Four countersunk wood screws hold a guitar's neck to its body, and something has to sit between their heads and the wood. The screws are 4.2 mm with 8.4 mm heads, at X ±13 and Y ±20 from the joint's centre. They pass through 25 mm of painted pine into the neck. String pull puts about 110 N on each of the two most loaded screws, and tightening adds to that. Pine crushes across the grain at a few MPa. The body's nearest edge is 26 mm from the centre in X, and is rounded to 8 mm, so the flat back ends about 18 mm out. The player's hand and clothes rub over the spot, and sweat gets there. Quantity: 400 a year.

A bare screw head would bear on only some 36 mm² of pine round a 5 mm hole. At 110 N that is already 3 MPa, before any tightening. One plate under all four heads spreads the load over about 1,900 mm².

It is mild steel, 38 x 53 x 2.5 mm, laser cut, then drilled and countersunk in a jig. The 5 mm holes let the screws pass freely and pull the joint tight. Their 90 degree countersinks are 1.7 deep, so the heads finish flush and 0.8 mm of straight hole remains below. The rim outside each countersink is at least 1.8 mm. The plate reaches 19 mm from the centre, up to 1 mm past the flat on the near side; the wood has dropped less than 0.1 mm there, and the bearing area lost is under 1%. Corners are rounded to 4 mm for the hand, and chrome keeps off the sweat. The rim of the outer face stands 2.5 mm above the wood, where a square edge would scrape the hand and catch clothes, so it is rounded to 0.5 mm all round before plating. That leaves at least 1.3 mm of flat outside each countersink.

CAD program (FreeCAD, mm):

```python
"""Neck plate."""

import FreeCAD as App
import Part
from FreeCAD import Vector

BIG_D = 4.2
BIG_HOLE = 5
NECK_SCREWS = [(x, y) for x in (-13, 13) for y in (203, 243)]
NECK_PLATE = (38, 53, 4)
NECK_PLATE_T = 2.5
NECK_PLATE_Y = 223
NECK_PLATE_EDGE_R = 0.5  # the outer face's rim, for hand and clothes

width, length, corner_radius = NECK_PLATE

plate = Part.makeBox(
    width, length, NECK_PLATE_T, Vector(-width / 2, -length / 2, -NECK_PLATE_T)
)
corners = [e for e in plate.Edges if abs(e.Vertexes[0].Z - e.Vertexes[-1].Z) > 1e-6]
plate = plate.makeFillet(corner_radius, corners)
rim = [e for e in plate.Edges if all(abs(v.Z) < 1e-6 for v in e.Vertexes)]
plate = plate.makeFillet(NECK_PLATE_EDGE_R, rim)

down = Vector(0, 0, -1)
for x, y in NECK_SCREWS:
    top = Vector(x, y - NECK_PLATE_Y, 0)
    plate = plate.cut(Part.makeCylinder(BIG_HOLE / 2, NECK_PLATE_T, top, down))
    plate = plate.cut(Part.makeCone(BIG_D, 0, BIG_D, top, down))

result = plate
Part.show(result)
```
